This part joins a robot arm's base coupling to the drive that turns the whole arm, and encloses the drive's motor end. z counts up from the drive's mounting face; angles count from x.

- Drive: a Ø108 flange rests at z = 0, with a Ø87.97 register 9.5 long below it. Eight M3 screws on Ø102, the first at 67.5°, reach z = -8. A Ø3 pin at 90° on the same circle stands 4.5 below the face. The rest hangs within Ø82 down to z = -71.
- Coupling: seats at z = -81 with a Ø33.97 spigot 2 long. Ten M4 screws on Ø44 (every 60° from 0°, and at 30, 150, 210 and 330°) reach 6 in. A Ø4 pin at 90° on that circle is kept in this part, 6 deep. A Ø30.8 connector must pass through.

Loads: 123 Nm of twist, 123 Nm of tilt. Indoors. Ten a year.

All interfaces are round and share one axis, and ten a year repay no casting pattern. So I turn and bore the housing from 6061 bar, then tap both ends.

- **Wall.** The tube is Ø94 outside and Ø91 inside. Its 1.5 mm wall sees 123,000 / (π × 46.25² × 1.5) = 12 MPa from tilt and about 6 MPa from twist, so strength does not ask for more.
- **Ledge.** The M3 circle lies outside the tube. A Ø108 ledge 8 thick carries it, and gives the screws thread through its whole depth.
- **Register.** The Ø88 bore runs 12 deep, past the drive's 9.5. That also leaves the wall 3 thick where the ledge joins the tube.
- **Floor.** It is 6 thick, as deep as the M4 screws reach. Its Ø34 opening centres the coupling and lets the connector through.
- **Pins.** The drive's pin has 0.04 of play; the coupling's pin is pressed in.

The part is anodised, with its fits masked.

The model, in CadQuery:

```python
"""Column housing."""

import math
import cadquery as cq

TIGHT, DOWEL_PLAY = 0.02, 0.04  # a dowel's hole is reamed this much under in the piece that keeps it, and this much over in the piece that it clocks
DOWEL_D = 4
LEAD = 0.4  # lead-in chamfer
DRILL_POINT = 140
FLANGE_PCD = 44
FLANGE_SCREWS = 6
HEAVY_ANGLES = (30, 150, 210, 330)  # four more screws from the base to the upper arm: ten hold 145 N m by friction, six hold 87
PLUG_DOWEL_ANGLE = 90
SPIGOT_D = 34
WEB = 6
CASE_DOWEL_D = 3
CASE_DOWEL_DEPTH = 5.5
PLATE_T = 4
PLATE_SPIGOT = 1.5
ENCODER_ROOM = 7  # brake to board
BOARD_T = 1.6
WALL, FLOOR = 2, 6
SHELL_WALL = 1.5

# the large drive: z = 0 is the face that it is mounted by, and the output looks to +z
screws = 8  # that mount it
mount_pcd, case_d, case_pilot = 102, 108, 88
ledge = 8
stack, end_turn = 18, 4
brake_l = 18
winding_end = -WEB - 1 - end_turn - stack - end_turn
plate_z = winding_end - 1 - PLATE_SPIGOT - PLATE_T
board_top = plate_z - brake_l - ENCODER_ROOM - BOARD_T
tail = round(15 - board_top)  # mounting face to the bottom of a roll housing
start = 90 - 180 / screws  # no screw lies on the y axis

low_d = 94  # housing at the coupling
undercut_z = -ledge - 2 * WALL


def polar(r, angle):
    return r * math.cos(math.radians(angle)), r * math.sin(math.radians(angle))


def circle_of(pcd, count, start=0):
    return [polar(pcd / 2, start + k * 360 / count) for k in range(count)]


def point_of(d):
    return d / 2 / math.tan(math.radians(DRILL_POINT / 2))


def blind_hole(d, depth):
    return (
        cq.Workplane("XZ")
        .polyline([(0, 0), (d / 2, 0), (d / 2, -depth), (0, -depth - point_of(d))])
        .close()
        .revolve(360, (0, 0, 0), (0, 1, 0))
    )


HEAVY_HOLES = circle_of(FLANGE_PCD, FLANGE_SCREWS) + [polar(FLANGE_PCD / 2, a) for a in HEAVY_ANGLES]
PLUG_DOWEL = polar(FLANGE_PCD / 2, PLUG_DOWEL_ANGLE)

spigot_r, low_r, case_r, pilot_r = SPIGOT_D / 2, low_d / 2, case_d / 2, case_pilot / 2
bore_r = low_r - SHELL_WALL

# the drive case stands in view as the band round the column
section = [
    (spigot_r, -tail + FLOOR),
    (spigot_r, -tail + LEAD),
    (spigot_r + LEAD, -tail),
    (low_r - 1.5, -tail),
    (low_r, -tail + 1.5),
    (low_r, -ledge),
    (case_r - 1, -ledge),
    (case_r, -ledge + 1),
    (case_r, -LEAD),
    (case_r - LEAD, 0),
    (pilot_r + LEAD, 0),
    (pilot_r, -LEAD),
    (pilot_r, undercut_z),
    (bore_r, undercut_z),
    (bore_r, -tail + FLOOR),
]

top = cq.Workplane("XY")
bottom = cq.Workplane("XY", origin=(0, 0, -tail))

result = (
    cq.Workplane("XZ")
    .polyline(section)
    .close()
    .revolve(360, (0, 0, 0), (0, 1, 0))
    .copyWorkplane(top)
    .pushPoints(circle_of(mount_pcd, screws, start))
    .circle(3 / 2)
    .cutBlind(-ledge)
    .cut(blind_hole(CASE_DOWEL_D + DOWEL_PLAY, CASE_DOWEL_DEPTH).translate((0, mount_pcd / 2, 0)))
    .copyWorkplane(bottom)
    .pushPoints(HEAVY_HOLES)
    .circle(4 / 2)
    .cutBlind(FLOOR)
    .copyWorkplane(bottom)
    .pushPoints([PLUG_DOWEL])
    .circle((DOWEL_D - TIGHT) / 2)
    .cutBlind(FLOOR)
)
```
